- Front wall of a small robot. It holds the circuit boards behind it against a child's tug on the USB plug: 25 N, upward along the plate.
- Datum: the middle of the micro:bit's LED matrix; u across, v up the plate, n forward from that board's face.
- Side walls: 60 apart, 3 thick, each with slots 4.3 x 3.3 at v = -5.5 and -20.3. They set the plate's back at n = 1.4.
- Two M3 screws at (±14, -24.3) go through into the boards' posts.
- To stay visible: the matrix, 17 wide and 18 high about the datum.
- To stay free for fingers: 6 mm square buttons at (±20.3, 0.8).
- Screw heads behind reach n = 0.9. The floor is at v = -35.
- Indoors, 2,000 a year.

The plate has to be strong low down and out of the way higher up. It is laser-cut from 3 mm cast acrylic, bought to ±0.2 mm and gauged by batch: ordinary sheet can be up to 3.7 thick, and its tabs wouldn't enter the 3.3 slots.

The top edge is at v = -3.5, which is 1.3 mm below the buttons. A V notch, 39 mm wide at the top and 12.6 at its foot, goes down to v = -11.5 and leaves the lowest row of LEDs free.

The pull puts 12.5 N on each screw, 16 mm from the wall: 200 N mm. Under the notch about 12 mm of solid plate remains, so the stress is 200 / (3 x 12² / 6) = 2.8 MPa. Two 4 mm tabs a side take about 6 N each.

The middle 48 mm reaches down to v = -28.3, which leaves 2.4 mm below the screw holes; the lower corners are cut away. There is a small three-cornered opening between the screws.

CAD program (build123d, mm):

```python
"""Front plate. x is u and y is v; z = 0 is the plate's back, at n = 1.4."""

from build123d import *

T = 3
PLAY = 0.3  # of a tab in its slot and of the plate between the side walls
LEAD_IN = 0.4  # chamfer of the tabs
INSIDE = 60  # between the side plates
M3_HOLE = 3.2
STACK_SCREWS = [(-14, -24.3), (14, -24.3)]
FRONT_TOP, FRONT_BOTTOM = -3.5, -28.3
FRONT_TABS, FRONT_TAB = (-5.5, -20.3), 4
NOTCH_TOP, NOTCH_FLAT, NOTCH_V, NOTCH_CREST = 39, 12.6, -11.5, 0.5
FRONT_STEP = (24, -25)  # cut-outs at the lower corners
PEEP_WIDE, PEEP_TOP, PEEP_TIP = 4.6, -23, -26.8  # three-cornered opening between the screws


def outline(corners):
    """A face through corners (x, y, radius)."""
    with BuildSketch(mode=Mode.PRIVATE) as shape:
        Polygon(*[c[:2] for c in corners], align=None)
        for x, y, radius in corners:
            if radius:
                fillet(shape.vertices().sort_by_distance((x, y, 0))[0], radius)
    return shape.sketch_local


def cross_plate(wide, start, end, tabs, length):
    """A plate between two cheeks, with its tabs."""
    with BuildSketch(mode=Mode.PRIVATE) as shape:
        with Locations(*[(0, tab) for tab in tabs]):
            Rectangle(wide + 2 * T, length)
        chamfer(shape.vertices(), LEAD_IN)
        with Locations((0, (start + end) / 2)):
            Rectangle(wide - PLAY, end - start)
    return shape.sketch_local


def holes(places, diameter):
    with BuildSketch(mode=Mode.PRIVATE) as shape:
        with Locations(*places):
            Circle(diameter / 2)
    return shape.sketch_local


with BuildPart() as plate:
    extrude(cross_plate(INSIDE, FRONT_STEP[1], FRONT_TOP, FRONT_TABS, FRONT_TAB), amount=T)
    with BuildSketch():
        with Locations((0, FRONT_BOTTOM)):
            RectangleRounded(2 * FRONT_STEP[0], FRONT_TOP - FRONT_BOTTOM, 2, align=(Align.CENTER, Align.MIN))
    extrude(amount=T)
    with BuildSketch():  # the notch leaves the LED matrix free
        Polygon((-NOTCH_FLAT / 2, NOTCH_V), (0, NOTCH_V + NOTCH_CREST), (NOTCH_FLAT / 2, NOTCH_V), (NOTCH_TOP / 2, FRONT_TOP), (-NOTCH_TOP / 2, FRONT_TOP), align=None)
    extrude(amount=T, mode=Mode.SUBTRACT)
    extrude(outline([(0, PEEP_TIP, 0.5), (PEEP_WIDE / 2, PEEP_TOP, 0.5), (-PEEP_WIDE / 2, PEEP_TOP, 0.5)]), amount=T, dir=(0, 0, 1), mode=Mode.SUBTRACT)
    extrude(holes(STACK_SCREWS, M3_HOLE), amount=T, mode=Mode.SUBTRACT)

result = plate.part
```
